The battery and computer of a hanging robot need a trough round them from below. Both hang from the robot, so the trough carries only itself, its end pieces and the push of its seal.

Datum: middle of the rear end at the underside, x forward, z up. The body above is 300 wide, with its lower edge at z 94. M4 threads in its sides are at x 11, 110 and 209, z 101. From x 234 the body's nose begins, and nothing may lap over it. The contents reach down to z 13 and out to y 138. Cameras sweep below z -7.

A rear wall is welded in, and so is a flat 2 mm rim round the mouth, with its top at z 93.5. On the rim lies a foam seal, 7 wide and 5 thick, which the body's underside at z 97 squeezes to 3.5. A front panel closes the end at x 254 and takes M4 screws from below at x 248, y ±112. An M16 drain vent goes in the floor at x 201, y -100. Painted both sides, hosed down; 100 a year.

The seal pushes harder than the trough weighs. It covers about 7300 mm², and at some 0.05 MPa for soft foam that makes about 360 N, or 60 N for each of the six side screws. An M4 screw then bears on a 2 mm wall with 60 / (4 x 2) = 7.5 MPa, which is little, so this can be a single 2 mm sheet. 5052-H32 folds without cracking, welds to the rear wall and the rim, and stands the damp.

The section is a floor, two 20 mm bevels and two walls: four 45-degree bends with a 2 mm inside radius. The bevels pass outside the contents' lower corners.

Inside, the trough is 301 wide against the body's 300. That 0.5 mm a side leaves room for both coats of paint and for sliding it up, and the screws then spring the laps in above the rim. The walls rise to z 108, so they lap the body by 14 mm and the hole centres keep 7 mm to the edge.

From x 225 forward the laps are cut down to z 93.5, which clears the nose. All holes and that cut are lasered in the flat, before bending.

The part in build123d (millimetres):

```python
"""Box cover."""

import math
from build123d import *

CLEAR = {3: 3.4, 4: 4.5, 5: 5.5, 6: 6.6}
BODY_Z = 270
BODY_W = 300
SHEET, BEND_R = 2, 2
CHASSIS_Z = BODY_Z + 3
CHASSIS_T = 8
BOX_X0, BOX_X1, BOX_Z, BOX_BEVEL = -1, 253, 176, 20
BOX_PLAY, BREATHER_AT = 0.5, (200, -100)  # a side, for both coats and for fitting, after which the screws spring the laps in; in the floor
BOX_W = BODY_W + 2 * (SHEET + BOX_PLAY)
BOX_LAP_Z, BOX_LAP_X, BOX_RIM_Z = BODY_Z + 14, 224, BODY_Z - 0.5
BOX_SCREWS, BOX_SCREW_Z = (10, 109, 208), CHASSIS_Z + CHASSIS_T / 2
BOX_FRONT_LIP = 12
BOX_FRONT_SCREWS = (-112, 112)
ADD, CUT = Mode.ADD, Mode.SUBTRACT
UPRIGHT = (Align.CENTER, Align.CENTER, Align.MIN)
PX = (1, 0, 0)
PY = (0, 1, 0)
PZ = (0, 0, 1)


def facing(normal, points):
    """Places at the points, with their z along the normal."""
    return [Plane(p, x_dir=PY if normal[0] else PX, z_dir=normal).location for p in points]


def level(points, z, normal=PZ):
    return facing(normal, [(x, y, z) for x, y in points])


def disc(d, z0, z1, mode=ADD):
    with Locations((0, 0, z0)):
        Cylinder(d / 2, z1 - z0, align=UPRIGHT, mode=mode)


def bore(d, z0, z1):
    disc(d, z0, z1, CUT)


def block(x0, x1, y0, y1, z0, z1, mode=ADD):
    with Locations((x0, y0, z0)):
        Box(x1 - x0, y1 - y0, z1 - z0, align=Align.MIN, mode=mode)


def holes(places, d, depth):
    with Locations(*places):
        bore(d, -depth, 0)


def folded(points):
    """The section of a folded sheet, from the corners of its middle line."""
    with BuildSketch() as section:
        with BuildLine():
            FilletPolyline(*points, radius=BEND_R + SHEET / 2)
        trace(line_width=SHEET)
    return section.sketch


def box_corners(inset, top):
    """The +y half of the box's section, at an inset from its outside."""
    half, slide = BOX_W / 2, inset * math.tan(math.radians(22.5))
    return [(half - BOX_BEVEL - slide, inset), (half - inset, BOX_BEVEL + slide), (half - inset, top)]


length, wall = BOX_X1 - BOX_X0, BOX_W / 2
side = box_corners(SHEET / 2, BOX_LAP_Z - BOX_Z)
with BuildPart() as cover:
    extrude(Plane.YZ * folded([(-y, z) for y, z in reversed(side)] + side), length)
    block(BOX_LAP_X - BOX_X0, length, -wall, wall, BOX_RIM_Z - BOX_Z, BOX_LAP_Z - BOX_Z, CUT)
    for s in (-1, 1):
        holes(facing((0, s, 0), [(x - BOX_X0, s * wall, BOX_SCREW_Z - BOX_Z) for x in BOX_SCREWS]), CLEAR[4], SHEET)
    holes(level([(length - BOX_FRONT_LIP / 2, y) for y in BOX_FRONT_SCREWS], SHEET), CLEAR[4], SHEET)
    holes(level([(BREATHER_AT[0] - BOX_X0, BREATHER_AT[1])], SHEET), 16.5, SHEET)

result = cover.part
```
